Soldered joints on a motor's circuit board face the flat metal floor of its rear cover, and this piece keeps them from touching it, at 1 kV in the test. Measured from the motor's axis, the joints lie between 28.5 and 34.7 mm and end 1.5 mm above the floor, while four plastic pegs at 36.6 mm end only 0.5 mm above it. The floor is bounded by a round wall whose foot reaches 28 mm, by outer walls whose feet start 37.8 mm from the centre planes, and by four screw bosses whose feet come within 36.7 mm along the diagonals; 30,000 a year are needed, for a case that may reach 110 °C.

The pegs leave 0.5 mm, which is too little for a moulded plate. Polyester film of 0.25 mm fits with 0.25 mm to spare, stands the heat and insulates well beyond 1 kV.

The outline is an octagon 73 mm across flats. Its sides lie 36.5 mm from the axis, so it passes the four bosses by 0.2 mm and the outer walls by 1.3 mm, and still covers the outermost joints. The 56 mm hole follows the foot of the round wall. Corners have a 3 mm radius.

A flat shape with one hole needs only a steel-rule die, which is cheap to make. The film is self-adhesive, so it stays on the floor while the cover is fitted.

The model, in CadQuery:

```python
"""Insulating ring."""

from math import cos, radians
import cadquery as cq

POLES = 8
POLE_ANGLE = 360 / POLES
BOARD_CORNER_R = 3
FILM_T = 0.25
FILM_FLATS = 73
FILM_BORE = 56

result = (
    cq.Workplane("XY")
    .transformed(rotate=(0, 0, POLE_ANGLE / 2))
    .polygon(POLES, FILM_FLATS / cos(radians(POLE_ANGLE / 2)))
    .extrude(FILM_T)
    .edges("|Z")
    .fillet(BOARD_CORNER_R)
    .cut(cq.Workplane("XY").circle(FILM_BORE / 2).extrude(FILM_T))
)
```
